Please design the dial that sets lamp brightness on the sloping front panel of a laboratory microscope. It goes on a rotary encoder with 24 light clicks a turn. Heights are from the panel's face. The encoder's shaft is round, 6.00 mm, and ends at 7.8. Around it stand a hexagon nut, 10 across flats and 2 high, and a 7 mm threaded bush up to 2.6. The dial must touch neither these nor the panel. Push buttons 14 mm across sit 26 mm to each side of the shaft, and a gloved finger must reach them without turning the dial. It is turned with one or two fingertips, often without looking, and must come off for changing the encoder. We need 150 a year.

The buttons' edges are 19 mm from the shaft, so a 28 mm dial leaves 5 mm on each side. It is large enough for one fingertip to push round.

I turn it from 6061 and anodise it black. Eighteen flutes, 0.6 mm deep, give grip by touch, and the top edge is bevelled.

It sits 0.5 mm off the panel. A recess 14 mm wide and 2.5 deep clears the nut's corners, 11.5 mm across, and leaves 0.4 mm over the threaded bush. The bore stops 1 mm under the top, so the face stays closed, with 0.2 mm left over the shaft's end. It is 6.04 mm, and may be 6.02 to 6.05 mm, measured after anodising. A bore of 6.00 mm would have no play on the 6.00 mm shaft, and anodising would narrow it further, so the dial would not slide on.

One M3 set screw from the side holds it, and lets it come off. Its hole is tapped only over the inner 6 mm; the outer part is a plain way for the key.

CAD program (FreeCAD, mm):

```python
"""Dimmer dial. z = 0 is its underside, 0.5 above the panel's face."""

import FreeCAD as App
import Part
from FreeCAD import Vector

CLEARANCE = {2: 2.4, 2.5: 2.9, 3: 3.4, 4: 4.5, 5: 5.5, 6: 6.6}


def radial(d, z, angle=0):
    """A place on a round seat, facing outward."""
    turn = App.Placement(Vector(0, 0, 0), App.Rotation(Vector(0, 0, 1), angle))
    return turn * App.Placement(Vector(d / 2, 0, z), App.Rotation(Vector(0, 1, 0), 90))


DIMMER_SET = radial(6, 5, 10)
DIMMER_BORE = 6.04  # on the encoder's shaft of 6.00; 6.02 to 6.05 after anodising


def flutes(piece, d, count, cutter, z0, z1, depth):
    """Finger grooves round a knob."""
    groove = Part.makeCylinder(cutter / 2, z1 - z0, Vector(d / 2 + cutter / 2 - depth, 0, z0))
    return piece.cut([groove.rotated(Vector(0, 0, 0), Vector(0, 0, 1), k * 360 / count) for k in range(count)])


def set_hole(piece, place, size, wall, thread):
    """A radial hole for a set screw, tapped next to the seat."""
    tapped = Part.makeCylinder(size / 2, thread + 1.6, Vector(0, 0, -1.6))
    clear = Part.makeCylinder(CLEARANCE[size] / 2, wall + 1 - thread, Vector(0, 0, thread))
    return piece.cut(tapped.fuse(clear).transformed(place.toMatrix()))


def make_dimmer_dial():
    piece = Part.makeCylinder(14, 7)
    piece = piece.fuse(Part.makeCone(14, 12.5, 1.5, Vector(0, 0, 7))).removeSplitter()
    piece = piece.cut(Part.makeCylinder(7, 2.5))
    piece = piece.cut(Part.makeCylinder(DIMMER_BORE / 2, 7.5))
    piece = flutes(piece, 28, 18, 3, 0, 8.5, 0.6)
    return set_hole(piece, DIMMER_SET, 3, 11, 6)


result = make_dimmer_dial()
Part.show(result)
```
